We want a white line, 3 mm high, all the way round the joint between the upper arm's side plate and its blue cover. This piece makes that line and carries the cover's rim, which is 9.5 mm wide.

Positions are forward and up from the shoulder axis, with the arm upright. The side plate's outline is a 58 mm radius round (-57, 118) and a 54 mm radius round (0, 236). A hollow arc of 190 mm radius joins them in front, and an outward arc of 330 mm radius behind. Four M3 cover screws pass through at (-57, 242), (-107, 135), (24.5, 188) and (-4.5, 112). They have a nylon patch and no liquid thread locker.

The middle must stay open for belts and cables. The only load is the clamping of those screws. Indoor use; 400 a year.

A flat ring of constant height with a visible edge suits 3 mm white acrylic sheet, laser cut. The colour goes right through, so the edge needs no paint. Acrylic crazes under liquid thread locker, but these screws have none.

The outer edge follows the plate's outline 0.5 mm inside it, so small errors in position don't make the strip stick out. The inner edge lies 11 mm inside the outline. That makes the band 10.5 mm wide, enough to carry all but the outermost 0.5 mm of the cover's rim and still leave the middle open.

The four holes are 3.4 mm, clear of the M3 screws. Their centres lie 5 to 6 mm inside the outline, near the middle of the band, which leaves 3 to 4 mm of acrylic on each side. The strip is the same on both faces, so one shape serves the left and the right of the arm.

CAD program (build123d, mm):

```python
"""Arm strip."""

import math
from collections import namedtuple
from contextlib import contextmanager
from build123d import *

CUT = Mode.SUBTRACT
UPPER_ARM = 236  # J2 to J3
RIM = 10  # the strip reaches 1 mm further in than this; the side plate's own wall is 5 mm wide, with bosses at the screws
STRIP_T, STRIP_INSET = 3, 0.5
BOSS_AT, BOSS_R, ELBOW_R = (-57, 118), 58, 54
ARM_LINE = [(*BOSS_AT, BOSS_R, -190), (0, UPPER_ARM, ELBOW_R, 330)]
PLATE_OUT = 69
Cover = namedtuple("Cover", "line room y height crease holes")  # crease: centre and radius of the lower part of the face
ARM_COVER = Cover(ARM_LINE, ARM_LINE, PLATE_OUT + STRIP_T, 17, (200, -76, 331), [(-57, 242), (-107, 135), (24.5, 188), (-4.5, 112)])
CLEARANCE = {2.5: 2.9, 3: 3.4, 4: 4.5, 5: 5.5, 6: 6.6}


def polar(radius, degrees, centre=(0, 0)):
    return centre[0] + radius * math.cos(math.radians(degrees)), centre[1] + radius * math.sin(math.radians(degrees))


def bearing_to(a, b):
    return math.degrees(math.atan2(b[1] - a[1], b[0] - a[0]))


@contextmanager
def layer(axis, start, end, mode=Mode.ADD):
    """A sketch that is extruded from start to end along "x", "y" or "z", or along the z of a place."""
    plane, way = {"x": (Plane.YZ, 1), "y": (Plane.XZ, -1), "z": (Plane.XY, 1)}[axis] if isinstance(axis, str) else (Plane(axis), 1)
    with BuildSketch(plane.offset(way * start)) as sketch:
        yield sketch
    extrude(sketch.sketch, amount=way * (end - start), dir=plane.z_dir, mode=mode)


def outline(circles, inset=0.0):
    """The face inside a chain of tangent arcs, drawn inset inside it."""
    ends = []
    for (*a, r0, arc), (*b, r1, _) in zip(circles, circles[1:] + circles[:1]):
        span, way = math.dist(a, b), bearing_to(a, b)
        if arc:
            p, q = arc - r0, arc - r1
            centre = polar(abs(p), way + math.copysign(math.degrees(math.acos((p * p + span**2 - q * q) / (2 * abs(p) * span))), arc), a)
            ends.append([bearing_to(centre, c) if arc > 0 else bearing_to(c, centre) for c in (a, b)])
        else:
            ends.append([way - math.degrees(math.acos((r0 - r1) / span))] * 2)
    with BuildSketch() as face:
        with BuildLine():
            for k, (*a, r, arc) in enumerate(circles):
                *b, r_next, _ = circles[(k + 1) % len(circles)]
                come, go = ends[k - 1][1], ends[k][0]
                half = (go - come) % 360 / 2 if r > 0 else -((come - go) % 360) / 2
                ThreePointArc(polar(r - inset, come, a), polar(r - inset, come + half, a), leave := polar(r - inset, go, a))
                reach = polar(r_next - inset, ends[k][1], b)
                RadiusArc(leave, reach, inset - arc) if arc else Line(leave, reach)
        make_face()
    return face.sketch


line = ARM_LINE
holes = ARM_COVER.holes

with BuildPart() as strip:
    with layer("y", -STRIP_T / 2, STRIP_T / 2):
        add(outline(line, STRIP_INSET))
        add(outline(line, RIM + 1), mode=CUT)
        with Locations(*holes):
            Circle(CLEARANCE[3] / 2, mode=CUT)

result = strip.part
```
